Design the support that holds a fixed bed cover up along its middle.

- Datum: centre of the top of a cross tube, 120 mm wide along the bed; the post stands there.
- It carries a cover rib, a 50 × 30 mm tube with 5 mm walls that lies across the bed. The rib's underside is 218 mm above the datum, and it must come off for service.
- The rib reaches 490 mm to each side.
- Load: a person's foot, 1,000 N, at the end of the rib.
- Cables and a chain tray run alongside: stay within 120 mm of the middle across the bed.
- Dusty, dry hall.
- 180 a year.

A foot on the rib's end tips the post sideways with 1,000 N × 490 mm = 490 N m. So the post is a flat bar with its broad side across the bed: 80 × 25 mm S235, sawn to 218 mm. The stress is 490,000 / (25 × 80² / 6) = 18 MPa.

Two M8 threads in the top, 56 mm apart, hold the rib. With the bar's edge as pivot, the far screw is 68 mm away and pulls about 7 kN, which a class 12.9 M8 carries. The threads are 22 mm deep and are cut in a jig before welding.

A solid bar gives the threads their depth directly; a tube would need a welded top plate. The 25 mm thickness also leaves room for a weld all round on the cross tube.

CAD program (build123d, mm):

```python
"""Cover post. z = 0 is its top, 218 above the brief's datum; x runs across the bed."""

from build123d import *

Z = Vector(0, 0, 1)
BOTH = (-1, 1)


def grid(us, vs):
    return [(u, v) for u in us for v in vs]


def either(*values):
    return [s * v for v in values for s in BOTH]


BED_TOP = 506
CROSS_H = 60
CROSS_Z = 225
POST = (80, 25)
POST_SCREWS = grid(either(28), [0])
RIB_H = 30
COVER_T = 3


def block(xs, ys, zs, mode=Mode.ADD):
    with Locations((min(xs), min(ys), min(zs))):
        Box(*(abs(b - a) for a, b in (xs, ys, zs)), align=(Align.MIN,) * 3, mode=mode)


def boss(d, points, way, length, mode=Mode.ADD):
    with Locations(*[Plane(p, z_dir=way) for p in points]):
        Cylinder(d / 2, length, align=(Align.CENTER, Align.CENTER, Align.MIN), mode=mode)


def holes(d, points, way, depth):
    boss(d, points, way, depth, Mode.SUBTRACT)


def on_z(z, points):
    return [(x, y, z) for x, y in points]


RIB_Z, CROSS_TOP = BED_TOP - COVER_T - RIB_H / 2, CROSS_Z + CROSS_H / 2

with BuildPart() as piece:
    block(either(POST[0] / 2), either(POST[1] / 2), (CROSS_TOP - RIB_Z + RIB_H / 2, 0))
    holes(8, on_z(0, POST_SCREWS), -Z, 22)

result = piece.part
```
